We need the lid for the rear of a motor's electronics box. It also has to carry away the heat of the power transistors, as there is no fan.

Datum is the box's rear end face, at its centre. The box is an aluminium tube, 87 wide and 116 high outside. Its walls are 3 mm, the roof 5, and solid blocks of 11 mm fill the corners, each rounded by 4.2 mm toward the hollow and by 1.5 mm where it meets the walls. Each block has an M4 thread 5.5 mm from the outer edges.

The power board's back lies 25.2 mm inside. Its hot area is 54 × 20 mm, lying flat, centred 11 mm below the datum. A soft silicone pad of that size, 3 mm thick, goes between and must be pressed to 2.4. Plugs and wires fill the space above.

Fitters open this lid to change boards and must not be able to fit it upside down. Hall air is up to 40 °C. Quantity: 3,000 a year.

The heat needs a short metal path across 25 mm, so lid and heat path are one A380 die casting. A separate block would add a joint for the heat to cross.

A pedestal rises 22.8 mm past the box's end face, which leaves exactly 2.4 mm for the pad. Its top is 55 × 21 mm, half a millimetre larger than the pad all round. It is hollow from outside with a wall of about 2.5 mm, so the casting stays even and the hall's air comes close behind the pad. Its sides lean by 3 degrees to leave the die.

The lid is 5 mm thick at the rim, enough to sink countersunk M4 heads, and 2.5 mm inside it. A lip 2 mm high enters the tube with 0.4 mm of play. It follows the thicker roof, so the lid goes in one way round only.

After casting, only the four screw holes are drilled and countersunk.

CAD program (CadQuery, mm):

```python
"""Back plate."""

import math
import cadquery as cq

MOTOR = 86  # NEMA 34
AXIS_Z = MOTOR / 2
FRONT_CAP, STACK, REAR_CAP = 13.5, 64, 19
STACK_END = FRONT_CAP + STACK
MOTOR_END = STACK_END + REAR_CAP
M4_CLEAR = 4.5
DRAFT = 1
FOOT_R = 0.8
BOARD_T = 1.6
BOX_W = 87
BOX_H = 116
BOX_UP = BOX_H / 2 - AXIS_Z  # its middle
RIM_T = 3.5
GASKET_GAP = 0.4
SLEEVE_L = 61.5
BACK_T = 5
BACK_R = 1.5
PLATE_T = 5
RIM_END, PLATE_END = MOTOR_END + RIM_T, MOTOR_END + PLATE_T
SLEEVE_OVER = SLEEVE_L + GASKET_GAP
SLEEVE_END = RIM_END + SLEEVE_OVER
CORNER = 5.5  # screws from the edges
WALL, ROOF = 3, 5  # the roof is tapped for connectors and stud, and lets the back plate's lip in one way round only
PORT_BLOCK = 11
PORT_R = 4.2
PORT_FILLET = 1.5
LIP_PLAY, LIP_W, LIP_H, BACK_WALL = 0.4, 2, 2, 2.5
SINK_M4 = 9  # ISO 10642
BOARD_UP = -4  # the boards' origin, from the motor's axis
POST_L = 14
STANDOFF_L = 18
CONTROL_DEPTH = PLATE_END + POST_L
POWER_DEPTH = CONTROL_DEPTH + STANDOFF_L + 2 * BOARD_T  # its back
PAD_L = 54
PAD_W = 20
PAD_UP = 8
PAD_GAP = 2.4
PEDESTAL_DRAFT = 3


def slope(angle):
    return math.tan(math.radians(angle))


def four(x, y, up=0):
    return [(x, up + y), (-x, up + y), (-x, up - y), (x, up - y)]


CORNER_HOLES = four(BOX_W / 2 - CORNER, BOX_H / 2 - CORNER, BOX_UP)


def rectangle(w, h, r, up=0):
    return [(x, y, r) for x, y in four(w / 2, h / 2, up)]


def mirrored(half):
    """A whole outline from its right half, which runs upward."""
    return half + [(-x, y, r) for x, y, r in half[::-1]]


def box_inside(inset=0):
    """The box's hollow."""
    right, low, high = BOX_W / 2 - inset, inset - AXIS_Z, BOX_H - AXIS_Z - inset
    return mirrored([(right - PORT_BLOCK, low + WALL, PORT_FILLET), (right - PORT_BLOCK, low + PORT_BLOCK, PORT_R), (right - WALL, low + PORT_BLOCK, PORT_FILLET),
                     (right - WALL, high - PORT_BLOCK, PORT_FILLET), (right - PORT_BLOCK, high - PORT_BLOCK, PORT_R), (right - PORT_BLOCK, high - ROOF, PORT_FILLET)])


def outline(corners):
    """The face inside a list of corners."""
    points = [c[:2] for c in corners]
    face = cq.Sketch().polygon(points + points[:1])
    for radius in sorted({c[2] for c in corners} - {0}):
        spots = [c[:2] for c in corners if c[2] == radius]
        face = face.reset().vertices().filter(lambda v: any(math.dist(v.toTuple()[:2], s) < 1e-4 for s in spots)).fillet(radius)
    return face.reset()


def drafted(section, start, end, angle, radius=0):
    """A prism from z = start to z = end whose sides lean in by angle, and whose end is rounded by radius. The section is symmetric in x."""
    way = math.copysign(1, end - start)
    plane = cq.Plane(origin=(0, 0, start), xDir=(way, 0, 0), normal=(0, 0, way))
    prism = cq.Workplane(plane).placeSketch(section).extrude(abs(end - start), taper=angle)
    if radius:
        prism = prism.faces(">Z" if way > 0 else "<Z").edges().fillet(radius)
    return prism


def back_plate_casting():
    """A plain lid; z = 0 lies on the box's rear end face and z points into the box. y points up from the motor's axis, 15 mm below the face's centre. A lip centres it, and a hollow pedestal takes the transistors' heat."""
    floor, pedestal = BACK_WALL - BACK_T, SLEEVE_END - POWER_DEPTH - PAD_GAP
    spread = 2 * (pedestal - floor) * slope(PEDESTAL_DRAFT)
    long, wide, up = PAD_L + 1 + spread, PAD_W + 1 + spread, BOARD_UP + PAD_UP
    # the edges where the pedestal stands on the floor
    feet = cq.selectors.BoxSelector(
        (-long / 2 - 1, up - wide / 2 - 1, floor - 0.1),
        (long / 2 + 1, up + wide / 2 + 1, floor + 0.1),
        boundingbox=True,
    )
    return (
        drafted(outline(rectangle(BOX_W, BOX_H, BACK_R, BOX_UP)), 0, -BACK_T, DRAFT)
        .union(drafted(outline(box_inside(LIP_PLAY)), 0, LIP_H, 8))
        .cut(drafted(outline(box_inside(LIP_PLAY + LIP_W)), LIP_H, floor, 5, FOOT_R))
        .union(drafted(outline(rectangle(long, wide, 4.5, up)), floor, pedestal, PEDESTAL_DRAFT))
        .edges(feet)
        .fillet(FOOT_R)
        .cut(drafted(outline(rectangle(long - 2 * BACK_WALL, wide - 2 * BACK_WALL, 3, up)), -BACK_T, pedestal - BACK_WALL, PEDESTAL_DRAFT, FOOT_R))
    )


outside = cq.Workplane(cq.Plane(origin=(0, 0, -BACK_T), xDir=(-1, 0, 0), normal=(0, 0, -1)))
plate = (
    back_plate_casting()
    .copyWorkplane(outside)
    .pushPoints(CORNER_HOLES)
    .cskHole(M4_CLEAR, SINK_M4, 90, BACK_T)
)

result = plate
```
